We need a micro servo's gear-side cover, which also mounts it. X is from the lead's end, Z from the seam, in mm; the outline there is 19.8 × 8.2.
- X 4.1, output: gears up to radius 3.54, to Z 5.85; stop sector, radius 3.45, to Z 6.7; then a 4.0 neck out through the top. A bearing ring, 7.0 × 0.9, sits at Z 6.8; on its +Y side it has a notch 2.0 wide, from radius 2.5 outward, for the stop. Something 1.6 wide, from radius 2.6 outward and above Z 6.05, must stop the sector.
- X 8.7: 1.0 pin to Z 6.4; wheel radius 3.48 to Z 2.5, pinion radius 1.81 to Z 5.6.
- X 12.9: 0.6 pin to Z 3.85; loose gear, top at Z 0.65.
- X 16.1: motor shaft to Z 3.0.
- Four 1.0 thread-forming screws, 0.95 from the faces, reach Z 2.75.
- Lips on the case below set the cover: 0.4 thick, outer faces 0.54 inside the outline, to Z 0.6, along both sides at X 6.0 to 6.8 and 11.75 to 17.7, and along the middle 4.02 of the far end.
- Frame: cut-out 20.2 × 8.6, two screws at 23.9 centres, 2.0 holes.

Stall torque 88 mN·m; 200,000 a year.

Gears nearly 7.1 across in a body of 8.2 leave room for walls of only 0.5, and 0.45 beside the output axis at the seam. PA6 fills such walls and takes formed threads, and the volume pays for a mould. Walls draft by 0.6°.

The roof follows the train: a boss over the output, a lower one over the pin at X 8.7, and small caps over both pin tips.

The ring's seat is 6.92, a grip of 0.08, and the roof above it takes a pull on the horn. The neck passes a 4.3 hole. A rib in the boss stops the sector.

Pin seats are 0.03 over the pins. A short sleeve hangs to 0.1 above the loose gear at X 12.9 and keeps it down.

Tabs 0.8 thick reach 3.9 past each end. The stall torque alone puts 88 / 23.9 = 3.7 N on each mounting screw. The case screws bite into 0.8 pilot holes in solid corners.

The part in build123d (millimetres):

```python
"""Top cover. Z is from the case's bottom face here; the brief's seam lies at DECK, 13.1."""

import math
from collections import namedtuple
from build123d import *

LENGTH, WIDTH = 19.8, 8.2
WALL = 0.5  # thin-wall moulding: gears of 7 run inside a case of 8.2
DRAFT = 0.6  # degrees
CORNER_R, EDGE_R, INSIDE_R, ROOT_R = 0.4, 0.3, 0.25, 0.15
DECK = 13.1
TOP = 17.1
CEILING = TOP - WALL
BOSS_R, BOSS_TOP, NECK_HOLE = 4.05, 21.3, 4.3
GEAR_ROOM_R = 3.65  # about the output axis; it scallops the walls beside gear 3
MID_BOSS_R, MID_BOSS_TOP = 2.4, 19.3
CAP_R, CAP_A_HIGH, CAP_B_HIGH, CAP_EDGE_R = 1.05, 0.5, 0.8, 0.15
TAB_OUT, TAB_THICK, TAB_ARC_R, TAB_CORNER_R, TAB_EDGE_R = 3.9, 0.8, 5.8, 1.6, 0.15
MOUNT_HOLE, MOUNT_SPACING = 2.0, 23.9
RIB_X, RIB_Y, RIB_R = 11.2, 3.35, 0.5
DIMPLE_AT, DIMPLE_D, DIMPLE_PIP, DIMPLE_DEEP = (12.1, 2.6), 1.3, 0.5, 0.1
EJECTOR_OUT, EJECTOR_Y, EJECTOR_D, EJECTOR_DEEP = 0.75, 1.8, 1.3, 0.05
EJECTORS = [(-EJECTOR_OUT, EJECTOR_Y), (LENGTH + EJECTOR_OUT, -EJECTOR_Y)]
TRAY_Z = 11.45
SCREW_IN = 0.95
POST_R = 0.85
SCREW_PILOT = 0.8
PILOT_TOP = 16.5
PILOT_LEAD = 0.12
SCREWS = [(x, y) for x in (SCREW_IN, LENGTH - SCREW_IN) for y in (SCREW_IN - WIDTH / 2, WIDTH / 2 - SCREW_IN)]
Stage = namedtuple("Stage", "module angle centres pinion pinion_d wheel wheel_d shift")  # tip diameters; the shift is the pinion's
STAGES = [
    Stage(0.15, 20, 3.225, 10, 1.92, 33, 5.15, 0.35),  # motor pinion to gear 1
    Stage(0.15, 20, 4.2, 11, 2.04, 46, 7.0, 0.15),  # gear 1 to gear 2
    Stage(0.25, 25, 4.6, 10, 3.04, 27, 7.08, 0.1),  # gear 2 to gear 3
    Stage(0.35, 25, 4.6, 8, 3.62, 18, 6.95, 0.2),  # gear 3 to gear 4
    Stage(0.35, 25, 4.6, 8, 3.62, 18, 6.95, 0.2),  # gear 4 to the output gear
]
OUTPUT_X = 4.1
PIN_A_X = OUTPUT_X + STAGES[2].centres
PIN_B_X = PIN_A_X + STAGES[1].centres
END_PLAY, WHEEL_GAP = 0.1, 0.25  # a floating gear meets its thrust face while its wheel is still 0.15 off the next one
PEDESTAL = 0.4  # gears 1 and 2 start this far over TRAY_Z, the floor of the case below
GEAR_1_WHEEL, GEAR_2_WHEEL, GEAR_3_WHEEL, GEAR_4_WHEEL, GEAR_4_PINION = 0.7, 0.95, 0.85, 1.45, 3.1
GEAR_1_Z = GEAR_2_Z = TRAY_Z + PEDESTAL
GEAR_1_PINION = GEAR_2_WHEEL + WHEEL_GAP
GEAR_3_Z = GEAR_2_Z + GEAR_2_WHEEL + WHEEL_GAP
GEAR_4_Z = GEAR_3_Z + GEAR_3_WHEEL + WHEEL_GAP
MID_ROOM_R, MID_CEILING = 1.95, GEAR_4_Z + GEAR_4_WHEEL + GEAR_4_PINION + END_PLAY
KEEPER_R, KEEPER_Z = 0.85, GEAR_1_Z + GEAR_1_PINION + GEAR_1_WHEEL + END_PLAY
PIN_A_D, PIN_A_LONG, PIN_A_Z, PIN_A_LEAD = 1.0, 10, 9.5, 0.08
PIN_B_D, PIN_B_LONG, PIN_B_Z, PIN_B_LEAD = 0.6, 6, 10.95, 0.2
PIN_PLAY = 0.03
PIN_END_PLAY = 0.08
OUTPUT_Z, OUTPUT_FACE = GEAR_4_Z + GEAR_4_WHEEL + WHEEL_GAP, 3.1
COLLAR_HIGH = 0.85
STOP_WIDE, STOP_R, STOP_PLAY = 1.6, 2.6, 0.2  # the cover's stop rib
STOP_Z = OUTPUT_Z + OUTPUT_FACE + STOP_PLAY
RING_D = 7.0
RING_GRIP = 0.08
RING_LEAD = 0.15
RING_Z = OUTPUT_Z + OUTPUT_FACE + COLLAR_HIGH + END_PLAY
RING_HIGH = BOSS_TOP - WALL - RING_Z
BASE = (Align.CENTER, Align.CENTER, Align.MIN)


def level(z):
    return Plane.XY.offset(z)


def lean(high):
    """What the draft takes off a wall over that height."""
    return high * math.tan(math.radians(DRAFT))


def drafted(plan, high, edge=0.0):
    """A prism on the plan that narrows away from it by the draft, its far edge rounded; it hangs down if high is negative."""
    with BuildPart() as prism:
        extrude(plan, high, dir=(0, 0, 1))
        sides = prism.faces().filter_by(lambda face: abs(face.normal_at().Z) < 0.5)
        draft(sides, level(plan.bounding_box().min.Z), math.copysign(DRAFT, high))
        if edge:
            fillet(prism.edges().group_by(Axis.Z)[-1 if high > 0 else 0], edge)
    return prism.part


def outline(z, inset=0.0):
    """The case's plan."""
    with BuildSketch(level(z)) as plan:
        with Locations((LENGTH / 2, 0)):
            RectangleRounded(LENGTH - 2 * inset, WIDTH - 2 * inset, CORNER_R)
    return plan.sketch


def corners(radius):
    """The four corners of the plan, each rounded about its screw."""
    side = 2 * (SCREW_IN + radius)
    with BuildSketch() as plan:
        with Locations((LENGTH / 2, 0)), GridLocations(LENGTH, WIDTH, 2, 2):
            RectangleRounded(side, side, radius)
    return plan.sketch


def room(z, wall=WALL, post=POST_R):
    """The plan inside the walls and the screw posts."""
    with BuildSketch(level(z)) as plan:
        with Locations((LENGTH / 2, 0)):
            Rectangle(LENGTH - 2 * wall, WIDTH - 2 * wall)
        add(corners(post), mode=Mode.SUBTRACT)
        fillet(plan.vertices().filter_by(lambda v: min(v.X, LENGTH - v.X, WIDTH / 2 - abs(v.Y)) < wall + 0.001), INSIDE_R)
    return plan.sketch


def disc(x, z, radius):
    with BuildSketch(level(z)) as plan:
        with Locations((x, 0)):
            Circle(radius)
    return plan.sketch


def rims(part, diameter):
    """The whole circles of that diameter."""
    return part.edges().filter_by(GeomType.CIRCLE).filter_by(lambda e: e.is_closed and abs(2 * e.radius - diameter) < 0.001)


seat = (RING_D - RING_GRIP) / 2
with BuildPart() as cover:
    # Flange with both mounting tabs
    with BuildSketch(level(DECK), mode=Mode.PRIVATE) as tabs:
        with Locations((LENGTH / 2, 0)):
            SlotOverall(LENGTH + 2 * TAB_OUT, 2 * TAB_ARC_R)
            Rectangle(2 * LENGTH, WIDTH, mode=Mode.INTERSECT)
        fillet(tabs.vertices().filter_by(lambda v: abs(v.Y) > WIDTH / 4), TAB_CORNER_R)
    add(drafted(tabs.sketch, TAB_THICK, TAB_EDGE_R))
    # Gear housing
    add(drafted(outline(DECK), TOP - DECK, EDGE_R))
    # Bosses and caps over the gear axes
    add(drafted(disc(OUTPUT_X, CEILING, BOSS_R), BOSS_TOP - CEILING, EDGE_R))
    add(drafted(disc(PIN_A_X, TOP, MID_BOSS_R), MID_BOSS_TOP - TOP, EDGE_R))
    add(drafted(disc(PIN_A_X, MID_BOSS_TOP, CAP_R), CAP_A_HIGH, CAP_EDGE_R))
    add(drafted(disc(PIN_B_X, TOP, CAP_R), CAP_B_HIGH, CAP_EDGE_R))
    # Gear room, with a half-round rib on each side wall
    add(drafted(room(DECK), CEILING - DECK, ROOT_R), mode=Mode.SUBTRACT)
    add(drafted(disc(PIN_A_X, CEILING, MID_ROOM_R), MID_CEILING - CEILING, ROOT_R), mode=Mode.SUBTRACT)
    with Locations((RIB_X, RIB_Y, DECK), (RIB_X, -RIB_Y, DECK)):
        Cone(RIB_R - lean(CEILING - DECK), RIB_R, CEILING - DECK, align=BASE)
    # Room of the output gear, bearing seat and neck hole; the seat's lead-in lies beside the ring's chamfer, above the stop sector
    with BuildSketch(Plane.XZ):
        with Locations((OUTPUT_X, 0)):
            Polygon((0, DECK), (GEAR_ROOM_R, DECK), (GEAR_ROOM_R - lean(RING_Z - DECK), RING_Z), (seat, RING_Z + RING_LEAD),
                    (seat, RING_Z + RING_HIGH), (NECK_HOLE / 2, RING_Z + RING_HIGH), (NECK_HOLE / 2, BOSS_TOP), (0, BOSS_TOP), align=None)
    revolve(axis=Axis((OUTPUT_X, 0, 0), (0, 0, 1)), mode=Mode.SUBTRACT)
    # Stop rib
    with Locations((OUTPUT_X, STOP_R, STOP_Z)):
        Box(STOP_WIDE, GEAR_ROOM_R - STOP_R, RING_Z + RING_HIGH - STOP_Z, align=(Align.CENTER, Align.MIN, Align.MIN))
    # Sleeve that keeps gear 1 down, hollowed beside gear 4's wheel
    with BuildSketch(level(CEILING), mode=Mode.PRIVATE) as keeper:
        with Locations((PIN_B_X, 0)):
            Circle(KEEPER_R)
        with Locations((PIN_A_X, 0)):
            Circle(STAGES[3].wheel_d / 2 + END_PLAY, mode=Mode.SUBTRACT)
    add(drafted(keeper.sketch, KEEPER_Z - CEILING))
    # Seats of the pins' tips
    for x, d, mouth, tip, lead in ((PIN_A_X, PIN_A_D, MID_CEILING, PIN_A_Z + PIN_A_LONG, PIN_A_LEAD), (PIN_B_X, PIN_B_D, KEEPER_Z, PIN_B_Z + PIN_B_LONG, PIN_B_LEAD)):
        extrude(disc(x, mouth, (d + PIN_PLAY) / 2), tip + PIN_END_PLAY - mouth, mode=Mode.SUBTRACT)
        chamfer(rims(cover, d + PIN_PLAY).sort_by(Axis.Z)[0], lead)
    # Pilot holes of the case screws
    with Locations([(x, y, DECK) for x, y in SCREWS]):
        Cylinder(SCREW_PILOT / 2, PILOT_TOP - DECK, align=BASE, mode=Mode.SUBTRACT)
    chamfer(rims(cover, SCREW_PILOT).group_by(Axis.Z)[0], PILOT_LEAD)
    # Mounting holes, and the ejector marks under the tabs
    with Locations((LENGTH / 2, 0, DECK)), GridLocations(MOUNT_SPACING, 0, 2, 1):
        Cylinder(MOUNT_HOLE / 2, TAB_THICK, align=BASE, mode=Mode.SUBTRACT)
    with Locations([(x, y, DECK) for x, y in EJECTORS]):
        Cylinder(EJECTOR_D / 2, EJECTOR_DEEP, align=BASE, mode=Mode.SUBTRACT)
    # Round dimple on the top
    with BuildSketch(level(TOP)):
        with Locations(DIMPLE_AT):
            Circle(DIMPLE_D / 2)
            Circle(DIMPLE_PIP / 2, mode=Mode.SUBTRACT)
    extrude(amount=-DIMPLE_DEEP, mode=Mode.SUBTRACT)

result = cover.part
```
